Needed: 24 a year of the upper flange for a carrier's axle beam. The beam is a welded box that carries the vehicle on a pin at its middle and has a steered wheel at each end.

Datum: the beam's middle; x along it, y across.
- Two 10 mm webs, 2,000 mm long and 190 mm high, stand with their middles at y = ±95 on a 20 mm lower flange.
- Each wheel pushes up with 34 kN at x = ±850.
- Hoses and leads drop through on the steering axes, x = ±850, inside edge rings for a 100 mm hole.
- A junction box sits on each half, on two M5 screws at x = 510 and 610, y = 0.
- A cable clip takes one M5 screw at x = ±760, y = -62.
- The beam works indoors.

With the wheels pushing up at the ends and the pin holding the middle, this flange is in compression, most at x = 0. The moment there is 34 x 0.85 = 28.9 kN m. Over 205 mm between the flanges' middles that makes 141 kN.

A 220 x 10 mm plate in S355 carries it at 141,000 / 2,200 = 64 MPa, even if the webs are left out. Between the webs 180 mm of plate is unsupported, 18 times its thickness, which is stocky enough not to buckle. The width leaves a 10 mm ledge outside each web for a fillet weld.

The big 100 mm holes lie at the wheels, where the bending has died away, so they cost no strength. Laser cutting makes the plate and its two big holes together. The six M5 holes, which the model shows at the thread's full 5 mm, are left out of the cutting file and drilled 4.2 mm: that is under half the plate's thickness, and a laser would leave them rough and hard for the tap. The M5 threads are tapped directly in the 10 mm plate, so boxes and clips need no nuts inside the closed beam.

The model, in build123d:

```python
"""Axle top."""

from functools import cache
from build123d import *

HALF_L = 1750
WEB = 10
WEB_Y = 95  # from the middle of a plate girder to the middle of its webs
AXLE_BEAM_L = 2000
AXLE_W = 2 * WEB_Y + 30
HUB_BOX_X, HUB_BOX_HOLES = 560, [(-50, 0), (50, 0)]
WHEEL_X = 850
HOSE_WAY = 100
CLIP_AT, CLIP_SCREW = (-90, -75), 13  # holds the read head's cable on the axle
ORIGIN = [(0, 0)]
DOWN = (Align.CENTER, Align.CENTER, Align.MAX)
CUT = Mode.SUBTRACT


def both_sides(points):
    """The outline whose right half is given."""
    return [*points, *[(-p[0], *p[1:]) for p in reversed(points)]]


def shifted(points, x, y):
    return [(x + u, y + v) for u, v in points]


def drill(d, spots=ORIGIN, plane=Plane.XY, depth=None, point=False):
    """Holes square to a plane: right through, or so deep behind it, flat or with the drill's point."""
    with Locations(plane), Locations(*spots):
        if depth is None:
            Cylinder(d / 2, 4 * HALF_L, mode=CUT)
        else:
            Cylinder(d / 2, depth, align=DOWN, mode=CUT)
            if point:
                with Locations((0, 0, -depth)):
                    Cone(0, d / 2, 0.3 * d, align=DOWN, mode=CUT)


@cache
def make_axle_top():
    with BuildPart() as part:
        with BuildSketch():
            RectangleRounded(AXLE_BEAM_L, AXLE_W, 5)
        extrude(amount=WEB)
        drill(HOSE_WAY, both_sides([(WHEEL_X, 0)]))
        drill(5, both_sides(shifted(HUB_BOX_HOLES, HUB_BOX_X, 0) + [(WHEEL_X + CLIP_AT[0], CLIP_AT[1] + CLIP_SCREW)]))
    return part.part


result = make_axle_top()
```
